Eight of these per hand, so 8,000 a year: the axle for a finger's knuckle and for its middle joint, one part for both.

Take the finger's middle plane as datum. Two steel side plates, each 1.2 mm thick, have their outer faces at 5.7 mm on either side, with 3.97 mm reamed holes. The axle must turn with them. Between the plates it runs either in two lined bushes, 4.03 mm in bore and 3 mm long, with their middles 2.85 mm on either side of the datum, or in a reamed nylon bore of 4.07 mm.

Outside each plate is a round recess, 5.2 mm across and at least 1.7 mm deep, where something may keep the axle from wandering. When the finger's overload device trips, the knuckle sees about 1,600 N. A technician has to be able to take the joint apart.

A 4.00 mm outside diameter settles both fits at once: 0.03 mm tight in the plates, and free by 0.03 mm in the bushes or 0.07 mm in the nylon. The length is 11.4 mm, flush with the plates' outer faces.

To keep it in place I tap it M2.5 right through and put a button-head screw in each end; the heads fit the recesses and overlap the plates. Screws of 5 mm leave 1.4 mm between their tips, while 6 mm ones would meet in the middle. A through thread is also easier to cut and clean than two blind ones.

The thread leaves a wall of 0.75 mm, or 7.7 mm² of section. In double shear 1,600 N makes about 105 MPa. Bending is harder on it: at each end 800 N acts over the 2.25 mm from the middle of a bush to the middle of its plate. That is 1,800 N mm on a section modulus of 5.3 mm³, or about 340 MPa.

It is turned from 303 stainless bar, which cuts freely and needs no plating that would upset the fits. The bar must be cold-drawn, with a yield strength of at least 400 MPa: annealed 303 yields at about 240 MPa, and the axle could stay bent after an overload. Each end tapers by 0.15 mm in diameter over 0.15 mm, so it enters the tight holes squarely.

The part in CadQuery (millimetres):

```python
"""Pivot sleeve."""

import cadquery as cq

PIVOT_D = 4
PIVOT_SCREW = 2.5
SLEEVE_LEAD = 0.15
PLATE_IN, PLATE_T = 4.5, 1.2
PLATE_OUT = PLATE_IN + PLATE_T

half = PLATE_OUT
d = PIVOT_D

sleeve = (
    cq.Workplane("XY")
    .polyline([
        (-half, PIVOT_SCREW / 2),
        (-half, (d - SLEEVE_LEAD) / 2),
        (SLEEVE_LEAD - half, d / 2),
        (half - SLEEVE_LEAD, d / 2),
        (half, (d - SLEEVE_LEAD) / 2),
        (half, PIVOT_SCREW / 2),
    ])
    .close()
    .revolve(360, (0, 0, 0), (1, 0, 0))
)

result = sleeve
```
